When an electric cylinder overruns its home position, this plate on the back of the ball nut must meet a polyurethane buffer and pass on up to 127 kN. Taking the rear face of the nut's flange as datum, contact has to be made 18 mm behind it. The flange is 165 mm across with flats at 130 mm, and eight M12 screws on a 145 mm circle go in from behind to hold the nut to the parts ahead of it. The screws stand in two groups of four, 30° apart within each group and centred midway between the flats, and the flats face the guide bars. The buffer is a ring of 179 mm outside and 146 mm inside diameter that may give 6 mm, with two 22 mm notches for the guide bars and, at 45° to them, four 8 mm screw holes on a 168 mm circle. A screw collar of 115 mm diameter begins level with the buffer's face. All this moves in a 180 mm bore with two opposite guide bars, 18 mm wide, that reach in to 80 mm from the axis. Yearly need: 120.

The nut's flange ends at 165 mm and its flats cut it back further, so by itself it would catch only the inner part of the buffer. A plate of 177 mm covers nearly the whole ring and clears the bore by 1.5 mm. I turn it from C45 tube.

It is 18 mm thick, enough to sink the M12 heads 12.5 mm, so that steel heads don't strike the buffer. The counterbores cost contact area. About 5,800 mm² remains, and 127 kN gives 22 MPa.

The bore is 118 mm because the plate passes over the screw's 115 mm collar as the buffer gives. A 3 mm lip, 165.2 mm inside, centres the plate on the flange. Two slots 22 mm wide leave 2 mm either side of the guide bars, so the plate never guides.

The model, in OpenSCAD:

```openscad
/* Stop plate. */

$fn = 360;

CLEAR = 13.5; // M12
BORE = 180;
BAR_IN = 80;
NUT_FLANGE_D = 165;
NUT_PCD = 145;
NUT_HEAD = 20;
NUT_SINK = 12.5;
STOP_PLATE_D = 177;
STOP_PLATE_T = 18;
STOP_PLATE_BORE = 118;
STOP_PLATE_LIP = 3;
PISTON_SLOT = 22;
SLOT_FLOOR = BAR_IN - 1;
CHAMFER = 0.5;
eps = 0.01;

// The section of the turned piece, as (radius, z).
module half_section() {
    outside = STOP_PLATE_D / 2;
    recess = (NUT_FLANGE_D + 0.2) / 2;
    bore = STOP_PLATE_BORE / 2;
    polygon([
        [outside - CHAMFER, -STOP_PLATE_LIP],
        [outside, -STOP_PLATE_LIP + CHAMFER],
        [outside, STOP_PLATE_T - CHAMFER],
        [outside - CHAMFER, STOP_PLATE_T],
        [bore + CHAMFER, STOP_PLATE_T],
        [bore, STOP_PLATE_T - CHAMFER],
        [bore, 0],
        [recess, 0],
        [recess, -STOP_PLATE_LIP + CHAMFER],
        [recess + CHAMFER, -STOP_PLATE_LIP]
    ]);
}

// Goes down along -z from the face at z = 0.
module hole(d, depth) {
    translate([0, 0, -depth])
        cylinder(d = d, h = depth + eps);
}

module screw_hole(clear, through, head, sink) {
    hole(clear, through + eps);
    hole(head, sink);
}

module bar_slots(width, length) {
    for (angle = [0, 180])
        rotate([0, 0, angle])
            translate([SLOT_FLOOR, -width / 2, -eps])
                cube([BORE, width, length + 2 * eps]);
}

difference() {
    rotate_extrude()
        half_section();

    translate([0, 0, -STOP_PLATE_LIP])
        bar_slots(PISTON_SLOT, STOP_PLATE_LIP + STOP_PLATE_T);

    for (side = [90, 270], step = [-45, -15, 15, 45])
        rotate([0, 0, side + step])
            translate([NUT_PCD / 2, 0, STOP_PLATE_T])
                screw_hole(CLEAR, STOP_PLATE_T, NUT_HEAD, NUT_SINK);
}
```
